- Where it sits: across the rear of a rover's open body. It carries the rear end of the main circuit board and of the battery tray, and holds the main switch.
- Datum: the body's middle plane (y) and the suspension axis (z up); x 0 at the screw holes.
- Two 8 mm rods run fore and aft at y ±60, z 26.
- Board: underside at z 14, holes at y ±44, for 2.9 × 9.5 thread-forming screws.
- Tray: top at z -34, 3 thick, holes at y ±44; 2.9 × 13 screws come from below.
- Switch: snaps into a 19.2 × 13 cut-out in a panel of 0.8 to 2.5 mm, faces the rear, rim 21 × 15, 20 deep with its tabs.
- Four power leads, 2.4 mm thick, pass fore and aft within 18 mm of the middle, between z -6 and 1.
- Along the rods there is room from x -23 to x 4.
- The tray weighs about 0.3 kg loaded. Indoor use; one a year.

Everything here lies in one plane across the rods, so the hanger is a flat plate, 8 mm thick. It is printed in PETG lying on its face, without support, and the 8.3 mm rod holes stand upright in the print.

Eyes 14 mm across hang on the rods. A bar from z 3 to 10 joins them, and two pads rise from it to the board at z 14. Below the bar the plate runs down to the tray. The 2.4 mm pilots are 9.5 mm deep for the board's screws and 11 mm for the tray's, which reach 10 mm in after the tray's 3 mm.

The switch can't snap into 8 mm, so a pocket from the front thins the plate to 1.5 mm round the cut-out. That is within the switch's range, and its rim seats on the flat rear face. A window 38 mm wide in the middle passes the four leads and leaves a 9 mm sill along the tray.

CAD program (FreeCAD, mm):

```python
"""Switch hanger."""

import FreeCAD as App
import Part
from FreeCAD import Vector

LEAD = 0.5
PILOT_D = 2.4
ROD_HOLE_D = 8.3
ROD_LOBE = 14
INNER_ROD = (60, 26)
HANGER_T = 8
HANGER_BAR = (3, 10)
MAIN_BOARD_AT = (-100, 0, 14)
MAIN_HOLE_Y = 44
TRAY_Z = -34
TRAY_W = 112
TRAY_SCREW_Y = 44
MAIN_SWITCH = ((21, 15, 2), (19.2, 13), (0.8, 2.5), 12.5, 10, (4.8, 7.5, 7))
SWITCH_AT, PANEL_T = (34, -7), 1.5  # the main switch, in the rear hanger


def rod_socket(axis, mouth, floor):
    """The hole for a long rod, from x = mouth to x = floor."""
    (y, z), r = axis, ROD_HOLE_D / 2
    profile = Part.makePolygon([
        Vector(floor, y, z),
        Vector(mouth, y, z),
        Vector(mouth, y + r + LEAD, z),
        Vector(mouth - LEAD, y + r, z),
        Vector(floor + LEAD, y + r, z),
        Vector(floor, y + r + LEAD, z),
        Vector(floor, y, z),
    ])
    return Part.Face(profile).revolve(Vector(0, y, z), Vector(1, 0, 0), 360)


def hanger():
    """Hangs on the two inner rods and carries one end of the main board."""
    (y, z), (low, high), r = INNER_ROD, HANGER_BAR, ROD_LOBE / 2
    x = -HANGER_T / 2
    outer = Part.makePolygon([Vector(x, 0, low), Vector(x, y - 4, low),
                              Vector(x, y + r, z - 12), Vector(x, y + r, z)])
    lobe = Part.Arc(Vector(x, y + r, z), Vector(x, y, z + r), Vector(x, y - r, z)).toShape()
    inner = Part.makePolygon([Vector(x, y - r, z), Vector(x, y - r, high),
                              Vector(x, 0, high), Vector(x, 0, low)])
    arm = Part.Face(Part.Wire([outer, lobe, inner])).extrude(Vector(HANGER_T, 0, 0))
    w = HANGER_T - 0.6
    post = Part.makeBox(HANGER_T, w, MAIN_BOARD_AT[2] - low, Vector(x, MAIN_HOLE_Y - w / 2, low))
    half = arm.fuse(post)
    part = half.fuse(half.mirror(Vector(0, 0, 0), Vector(0, 1, 0))).removeSplitter()
    for s in (-1, 1):
        part = part.cut(rod_socket((s * y, z), HANGER_T / 2, -HANGER_T / 2))
        part = part.cut(Part.makeCylinder(PILOT_D / 2, 9.5, Vector(0, s * MAIN_HOLE_Y, MAIN_BOARD_AT[2] - 9.5)))
    return part


def make_switch_hanger():
    """The rear hanger: it reaches down to the tray, and is the main switch's panel."""
    (y, z), cut = SWITCH_AT, MAIN_SWITCH[1]
    x = -HANGER_T / 2
    plate = Part.makeBox(HANGER_T, TRAY_W, HANGER_BAR[0] - TRAY_Z, Vector(x, -TRAY_W / 2, TRAY_Z))
    w = 2 * y - 30  # way for the leads
    plate = plate.cut(Part.makeBox(HANGER_T, w, HANGER_BAR[0] - TRAY_Z - 9, Vector(x, -w / 2, TRAY_Z + 9)))
    part = hanger().fuse(plate).removeSplitter()

    w, h = cut[0] + 5, cut[1] + 3
    part = part.cut(Part.makeBox(HANGER_T, w, h, Vector(x + PANEL_T, y - w / 2, z - h / 2)))
    part = part.cut(Part.makeBox(HANGER_T, *cut, Vector(x, y - cut[0] / 2, z - cut[1] / 2)))
    for s in (-1, 1):
        part = part.cut(Part.makeCylinder(PILOT_D / 2, 11, Vector(0, s * TRAY_SCREW_Y, TRAY_Z)))
    return part.removeSplitter()


result = make_switch_hanger()
Part.show(result)
```
